- Sprung catch that holds a breaker on a 35 x 7.5 mm hat rail with 1 mm lips. It snaps on by hand and is released with a screwdriver at 15 N or less.
- Datum: x from the breaker's mid-length toward the catch's end, z up from its foot.
- Rail: seats at z 5.5; the fixed hook opposite holds its far edge at x -17.7.
- Groove in the glass-filled nylon case: 10.2 mm wide, with side channels 12.8 mm across from z 2.25 to 4.45. Below the rail's seat the case starts at x 19.8; from there to the spring room the groove is open up to z 5.45. The case ends at x 36.8.
- Spring: 3.2 mm outside, 2.3 inside, axis at z 6. It pushes inward from a wall at x 34.5, with 4 N at 10.5 mm long and 11 N at 7.5 mm.
- Spring room: x 22 to 34.5, up to z 8.2. A rib at x 27 can end the pull.
- Pulled out, it may reach x 48.
- Dry, -25 to +40 °C.
- 300,000 a year.

The catch must slide dry in glass-filled nylon and let go below 15 N. Acetal runs on nylon without grease, and moulding gives wedge, wings, spring seat and tail in one piece.

The rail's lip enters between the case and a sloping wedge. That gap narrows from 1.35 mm at the tip to 0.9 mm at the step, so a 1 mm lip first meets the wedge about 0.5 mm before the step. The wings have 0.15 mm of play above and below, which lets the wedge sink and tilt by about 0.2 mm. The gap at the step then opens to about 1.1 mm, the slider runs home and the lip keeps about 0.1 mm of play. Below the wedge a ramp lets the rail push the slider back as the breaker is pressed on.

With the rail against its hook, the tip must withdraw 17.3 - 15.1 = 2.2 mm. The spring lug meets the rib after 3 mm, where the spring gives 11 N. A tapered 2.1 mm stud on the lug centres the spring.

Wings 12.4 mm wide and 14 mm long guide the slider with 0.2 mm of play a side. The tail's upturned lip stands 2.4 mm clear of the case, which is room for a screwdriver blade.

The part in FreeCAD (millimetres):

```python
"""Slider. Pulled by its tail, or pushed back by the rail's edge as the breaker is lifted off its hook.

Here x runs against the brief's: the catch's end lies at -x. y = 0 is the slider's mid-width.
"""

import math

import FreeCAD as App
import Part
from FreeCAD import Vector

DRAFT = 0.5
FOOT = 36.8
RIB = 1.2
RAIL_Z = 5.5
RAIL_SLOT = 1.2
RELIEF_X = -19.8
SLIDER_Z = (2.4, RAIL_Z - RAIL_SLOT)
SLIDER_W = 9.8
SLIDER_WINGS = 12.4
SLIDER_TAIL = -40.4
CATCH_X, WEDGE_SLOT = (-15.1, -17.4), (1.35, 0.9)  # the slider's wedge from tip to step: it bears on the rail's 1 mm lip
SPRING_ROOM = (-34.5, -22, 4, 8.2)


def outline(corners, y, inset):
    """A closed wire at y through clockwise (x, z) corners, moved inward by inset; a third number rounds that corner."""
    points = [Vector(c[0], y, c[1]) for c in corners]
    turns = []
    for i, corner in enumerate(corners):
        before = (points[i] - points[i - 1]).normalize()
        after = (points[(i + 1) % len(points)] - points[i]).normalize()
        n1 = Vector(before.z, 0, -before.x)
        n2 = Vector(after.z, 0, -after.x)
        p = points[i] + (n1 + n2) * (inset / (1 + n1.dot(n2)))
        if len(corner) > 2:
            r = corner[2] - inset
            t = r * math.tan(before.getAngle(after) / 2)
            start, end = p - before * t, p + after * t
            centre = start + n1 * r
            middle = centre + (p - centre).normalize() * r
            turns.append((start, middle, end))
        else:
            turns.append((p, None, p))

    edges = []
    for i, (start, middle, end) in enumerate(turns):
        edges.append(Part.LineSegment(turns[i - 1][2], start).toShape())
        if middle is not None:
            edges.append(Part.Arc(start, middle, end).toShape())
    return Part.Wire(edges)


def layer(corners, tip):
    """Extrudes the side view from y = 0 to y = tip, drafted toward the tip."""
    inset = abs(tip) * math.tan(math.radians(DRAFT))
    return Part.makeLoft([outline(corners, 0, 0), outline(corners, tip, inset)], True, True)


z0, z1 = SLIDER_Z
lug, (tip, step) = SPRING_ROOM[1], CATCH_X

# catch with its ramp; wedge, spring lug and tail for a screwdriver
body = [(step, RAIL_Z - 0.2), (step, RAIL_Z - WEDGE_SLOT[1]), (tip, RAIL_Z - WEDGE_SLOT[0]), (tip, z1 - 0.6),
        (-17.9, 0.5), (-18.9, 0.5), (-18.9, z0),
        (SLIDER_TAIL, z0, 0.5), (SLIDER_TAIL, 6.3, 0.5), (SLIDER_TAIL + RIB, 6.3, 0.5), (SLIDER_TAIL + RIB, z1),
        (lug - 2, z1), (lug - 2, 7.9), (lug, 7.9), (lug, RAIL_Z - 0.2)]
x0, x1 = -FOOT + 2.5, RELIEF_X - 0.5
wings = [(x0, z0), (x0, z1), (x1, z1), (x1, z0)]

parts = []
for side in (-1, 1):
    parts.append(layer(body, side * SLIDER_W / 2))
    parts.append(layer(wings, side * SLIDER_WINGS / 2))
parts.append(Part.makeCone(1.05, 0.9, 2.5, Vector(lug - 1.9, 0, z1 + 1.7), Vector(-1, 0, 0)))

result = parts[0].multiFuse(parts[1:]).removeSplitter()
Part.show(result)
```
